A sheet-steel door, 1.5 thick and 396 high, carries four insulated contact bridges that it pushes into sprung clips as it shuts. Each pushes back with up to 50 N, and the flat skin alone would bow. Please stiffen it from inside.

Datum: the middle of the door's height, on the centre line of the contacts. The bridges sit on plastic feet 89 wide and 40 high, at heights -120, -40, 40 and 120. Their rivets, 4.8 in diameter, go through the door 34.5 to each side: level with the foot on the lower three, and at heights 110 on the left and 130 on the right for the top one, seen from the front. The door's gasket begins 172.8 above and below the datum. There is 140 of width free, and 40 of depth. It is coated with the door. One per door, 2,000 a year.

The load is 200 N spread over the door's height, so I want depth, not thickness. A channel of 1.21 mm sheet, 98 mm wide with 20 mm flanges, has a second moment of about 4,600 mm⁴; the same strip left flat has about 20.

Taken as a beam on its ends, it sees 100 x 170 - 50 x 120 - 50 x 40 = 9,000 Nmm. That is about 32 MPa at the edges of the flanges.

The channel opens away from the door, and the plastic feet sit inside it on the web, where 93 mm is flat between the bends. The rivets pass through 5.2 mm holes, a little larger than the rivet so that the two sheets needn't match exactly. It is 340 mm long, which stops 2.8 mm short of the gasket at each end.

DC01 folds easily and spot welds to the door. Laser and brake need no tooling of their own.

The model, in OpenSCAD:

```openscad
// Door stiffener. A channel under the carriers, which leads the drag of the knives to the door's flanges.

$fn = 96;

LIGHT = 1.21;
H = 400;
POLES_Z = [80, 160, 240, 320];  // L3, L2, L1, N
SWITCH_X = -58.5;
CARRIER_RIVETS = 69;
STAGGER = 10;
CHANNEL_W = 98;
CHANNEL_L = 340;
CHANNEL_H = 20;
SHIFTS = [0, 0, 0, STAGGER];
DOOR_RIVETS = [
    for (i = [0 : len(POLES_Z) - 1], s = [-1, 1])
        [SWITCH_X + s * CARRIER_RIVETS / 2, POLES_Z[i] + s * SHIFTS[i]]
];
eps = 0.01;

// A rectangle from bottom to top, with its two lower corners rounded.
module trough(width, bottom, top, radius) {
    hull() {
        for (s = [-1, 1])
            translate([s * (width / 2 - radius), bottom + radius])
                circle(radius);
        translate([-width / 2, top - 1])
            square([width, 1]);
    }
}

// The bent sheet's section, with an inside radius of one thickness.
module section(t) {
    difference() {
        trough(CHANNEL_W, 0, CHANNEL_H, 2 * t);
        trough(CHANNEL_W - 2 * t, t, CHANNEL_H + eps, t);
    }
}

difference() {
    linear_extrude(height = CHANNEL_L, center = true)
        section(LIGHT);
    for (p = DOOR_RIVETS)
        translate([p[0] - SWITCH_X, -eps, p[1] - H / 2])
            rotate([-90, 0, 0])
                cylinder(h = LIGHT + 2 * eps, r = 5.2 / 2);
}
```
